- Side frame on the crank side of a small wool carder; it holds one end of both drums.
- Datum: centre of the base board's underside, x right, z up; depth counts outward from the frame's inner face.
- Base: 18 mm thick; eight 2.6 mm screws at z = 12, x = −60.5, −44.9, −29.3, −13.7, 48.7, 64.3, 79.9 and 95.5.
- Main shaft at x = 67.5, z = 118.5: a 10 × 19 × 5 bearing, inserted from inside. The 10 mm shaft runs on through to a crank hub at depth 12. Up to 340 N in a jam.
- Fixed axle at x = −64.4, z = 113.9: its 10 mm end, with flats 8 mm apart above and below, enters 5 mm. It must slide 0.2 mm right and 0.5 mm left without turning. Up to 320 N.
- A steel sleeve, 6.55 mm with a flange outside, reaches 3 mm in to meet the axle's end; an M4 screw through it clamps the axle.
- An M3 insert, 4 mm across, holds a screw that pushes the axle right.
- 55 °C in storage. 300 a year.

A 5 mm axle seat and a 3 mm sleeve make the plate 8 mm thick. It is printed in PETG, outer face on the bed, so that every pocket opens upward; a mould wouldn't pay at 300.

Prints aren't accurate enough for the seats, so these are machined in one set-up, which also fixes the distance between the axes. The bearing seat is bored to 18.92 mm for a press fit and keeps a 3 mm lip round a 16 mm hole. The slot is milled 10.7 × 8.1 mm, which gives the 0.7 mm of slide. It is 5.2 mm deep, so the axle meets the steel sleeve and never the plastic floor. The sleeve's hole is 6.5 mm. The insert's hole enters from the left edge, at mid thickness. It is 3.6 mm wide, so the knurls melt 0.2 mm into the plastic all round, and the M3 screw still passes. In a 4 mm hole, as wide as the insert, they would have nothing to melt into and the screw would push the insert back out.

Loads are mild: 340 / (19 × 5) = 3.6 MPa in the bearing seat, and 320 / (6 × 5) = 11 MPa under the axle's flat. So the plate is opened into two legs and two rails, with round bosses at the axes.

The part in CadQuery (millimetres):

```python
"""Front frame. x and y are the brief's x and z; the inner face is z = 0, and z counts outward."""

import cadquery as cq
from math import cos, hypot, radians, sin, tan

MODULE = 2.75
DRIVE_TEETH, DRIVEN_TEETH = 32, 64
TILT, CENTRES = 2, MODULE * (DRIVE_TEETH + DRIVEN_TEETH) / 2
MAIN = cq.Vector(67.5, 118.5)
LICKER = MAIN - cq.Vector(CENTRES * cos(radians(TILT)), CENTRES * sin(radians(TILT)))
FRAME_T, FRAME_BOTTOM, FRAME_LEFT = 8, 3, -71.5
LEG_HALF, LEG_KNEE, LEG_LEAN = 34, 26, 18.5
RAIL_TOP, RAIL_UNDER, SILL_TOP, OPENING_LEFT = 122, 107.5, 29, -23.5
MAIN_BOSS_R, LICKER_BOSS_R = 13, 11
LIGHT_BOTTOM, LIGHT_OFFSET, LIGHT_TOP_W, LIGHT_LOW, LIGHT_HIGH = 21.5, 9, 5.6, 25, 34.5  # the small windows
SCREW_Z, SCREW_FIRST, SCREW_PITCH, FRAME_HOLE = 12, -60.5, 15.6, 3
SCREW_XS = [SCREW_FIRST + SCREW_PITCH * k for k in (0, 1, 2, 3, 7, 8, 9, 10)]
SPARE_HOLES = [*[(x, 22) for x in (-66, 40.5, 96)], (SCREW_FIRST + SCREW_PITCH * 6, SCREW_Z)]
BEARING_ID = 10
BEARING_OD = 19
BEARING_W = 5
PRESS, PLAY, PRINT_PLAY = 0.08, 0.1, 0.2
BEARING_SEAT, BEARING_CLEAR = BEARING_OD - PRESS, 16
AXLE_SEAT = 5
AXLE_AF = 8
SET_IN, SET_OUT = 0.2, 0.5  # each end of the axle slides this far in its slot, to set the wires' gap against a card; its screw locks it
SLIDE_L, SLIDE_W, SLIDE_ROUND = BEARING_ID + SET_IN + SET_OUT, AXLE_AF + PLAY, 2
SLIDE, SLIDE_DEEP = LICKER - cq.Vector((SET_OUT - SET_IN) / 2, 0), AXLE_SEAT + PRINT_PLAY  # the axle's end stays off the slot's floor
CLAMP_SEAT = 6.5
INSERT_D, INSERT_BITE = 4, 0.2  # the insert's knurls melt this deep into the hole's wall
BOSS_EDGE, SETTING_DEEP = LICKER - cq.Vector(LICKER_BOSS_R, 0), LICKER_BOSS_R - BEARING_ID / 2 + SET_IN


def frame_plate():
    lean, right = tan(radians(LEG_LEAN)), MAIN.x + LEG_HALF
    leg = lambda z: LEG_HALF - (z - LEG_KNEE) * lean  # half width of the main leg
    plate = (
        cq.Workplane("XY")
        .polyline([(FRAME_LEFT, FRAME_BOTTOM), (right, FRAME_BOTTOM), (right, LEG_KNEE), (MAIN.x + leg(MAIN.y), MAIN.y),
                   (MAIN.x, RAIL_TOP), (LICKER.x, RAIL_TOP), (FRAME_LEFT, LICKER.y)])
        .close()
        .extrude(FRAME_T)
    )
    plate = plate.edges("|Z").edges("<Y").fillet(9)
    plate = plate.edges("|Z").filter(lambda e: abs(e.Center().y - LEG_KNEE) < 1).fillet(30)

    for centre, boss, blend in ((MAIN, MAIN_BOSS_R, 15), (LICKER, LICKER_BOSS_R, 60)):

        def at_boss(edge):
            c = edge.Center()
            return hypot(c.x - centre.x, c.y - centre.y) < boss + 1 and c.x < centre.x + boss - 0.01

        plate = plate.union(cq.Workplane("XY", origin=centre.toTuple()).circle(boss).extrude(FRAME_T))
        plate = plate.edges("|Z").filter(at_boss).fillet(blend)

    opening = (
        cq.Workplane("XY")
        .polyline([(OPENING_LEFT, SILL_TOP), (MAIN.x - leg(SILL_TOP), SILL_TOP), (MAIN.x - leg(RAIL_UNDER), RAIL_UNDER),
                   (OPENING_LEFT - (RAIL_UNDER - SILL_TOP) * lean, RAIL_UNDER)])
        .close()
        .extrude(FRAME_T)
        .edges("|Z").fillet(5)
    )
    plate = plate.cut(opening)

    for x, way, high in ((LICKER.x, 1, LIGHT_HIGH), (MAIN.x, -1, LIGHT_LOW), (MAIN.x, 1, LIGHT_LOW)):
        corners = [(0, 0), (LIGHT_TOP_W + high * lean, 0), (LIGHT_TOP_W, high), (0, high)]
        light = (
            cq.Workplane("XY")
            .polyline([(x + way * (LIGHT_OFFSET + u), LIGHT_BOTTOM + v) for u, v in corners])
            .close()
            .extrude(FRAME_T)
            .edges("|Z").edges(">Y").fillet(2.8)
            .edges("|Z").edges("<Y").fillet(1.8)
        )
        plate = plate.cut(light)

    holes = (
        cq.Workplane("XY")
        .pushPoints([(x, SCREW_Z) for x in SCREW_XS] + SPARE_HOLES)
        .circle(FRAME_HOLE / 2)
        .extrude(FRAME_T)
    )
    return plate.cut(holes)


frame = frame_plate()

# seat of bearing 6800
frame = frame.faces("<Z").workplane(origin=MAIN.toTuple()).cboreHole(BEARING_CLEAR, BEARING_SEAT, BEARING_W)

# the axle's flatted end slides here
slide = (
    cq.Workplane("XY", origin=SLIDE.toTuple())
    .rect(SLIDE_L, SLIDE_W)
    .extrude(SLIDE_DEEP)
    .edges("|Z").fillet(SLIDE_ROUND)
)
frame = frame.cut(slide)

# seat of the clamp sleeve
frame = frame.cut(cq.Workplane("XY", origin=SLIDE.toTuple()).circle(CLAMP_SEAT / 2).extrude(FRAME_T))

# for the setting screw's M3 heat-set insert
insert = (
    cq.Workplane("YZ", origin=(BOSS_EDGE.x, BOSS_EDGE.y, FRAME_T / 2))
    .circle(INSERT_D / 2 - INSERT_BITE)
    .extrude(SETTING_DEEP)
)
frame = frame.cut(insert)

result = frame
```
